Two of these panels form the long sides of an electrophoresis cell's core: a buffer trough above a water jacket. A glass gel plate is clamped to each panel's outer face. Heights are from the panel's foot, lengths from its middle.

- Glass: 340 mm long, from 10 to 110 mm up. Its top notch is 316 mm wide with the sill at 98 mm; trough buffer must reach it freely.
- Seal: a U of 4 × 4 mm sponge, centred 164 mm out and 83.5 mm up, corners R14. Squeeze it 25 to 35 %, with the glass landing on the panel.
- Acrylic core ends: 152 to 158 mm out. Floors: 19 to 24 and 74 to 79 mm up. Shelf: 50 to 55 mm.
- Jacket water at 0.3 bar cools the gel through the panel.
- Clamps press 34 N on the back, 159 to 170 mm out.
- The lid rests at 111 mm.
- Tray buffer, 15 mm deep, must pass underneath.
- Room: 344 mm long, 7 mm thick.
- Leaks must be visible.
- Yearly need: 2,000.

One sheet has to be trough side, jacket wall and sealing face. I rout it from clear 6 mm cast acrylic, which cements to the rest of the core and shows leaks.

The top notch is 304 mm wide, in line with the core ends' inner faces. It is 15 mm deep, so its edge lies 2 mm below the glass's sill and does not dam the buffer. An opening 296 × 12 mm at the foot lets the tray's buffer through and leaves two 22 mm legs.

The seal's groove is 3.6 mm wide, to grip the 4 mm sponge, and 2.7 mm deep. The sponge stands 1.3 mm proud, so the glass lands at 1.3 / 4 = 32 % squeeze. Under the groove 3.3 mm remains.

At the shelf's open end the wall spans 50 mm between floors: 0.75 × 0.03 × 50² / 6² = 1.6 MPa. Thicker sheet would hold back more heat.

At 340 mm long, the panel runs 12 mm past each core end, where the clamps grip.

CAD program (build123d, mm):

```python
"""Core panel."""

from build123d import *

THICK = 6
CORNER = (Align.CENTER, Align.MIN)
PLATE_L = 340
CORE_H = 111
TROUGH_L = 304
NOTCH_H, NOTCH_R = 15, 6
ARCH_L, ARCH_H, ARCH_R = 296, 12, 5
GASKET_X, GASKET_DROP, GASKET_R = 164, 27.5, 14
GROOVE_W = 3.6
GROOVE_H = 2.7


def u_strip(width):
    """The gasket's run round the notch, from the panel's top edge at y = 0."""
    with BuildSketch() as strip:
        for side, mode in ((1, Mode.ADD), (-1, Mode.SUBTRACT)):
            RectangleRounded(2 * GASKET_X + side * width, 2 * GASKET_DROP + side * width, GASKET_R + side * width / 2, mode=mode)
        split(bisect_by=Plane.XZ)
    return strip.sketch


with BuildPart() as panel:
    with BuildSketch():
        Rectangle(PLATE_L, CORE_H, align=CORNER)
        RectangleRounded(ARCH_L, 2 * ARCH_H, ARCH_R, mode=Mode.SUBTRACT)
        with Locations((0, CORE_H)):
            RectangleRounded(TROUGH_L, 2 * NOTCH_H, NOTCH_R, mode=Mode.SUBTRACT)
    extrude(amount=THICK)
    with BuildSketch(Plane((0, CORE_H, THICK))):
        add(u_strip(GROOVE_W))
    extrude(amount=-GROOVE_H, mode=Mode.SUBTRACT)

result = panel.part
```
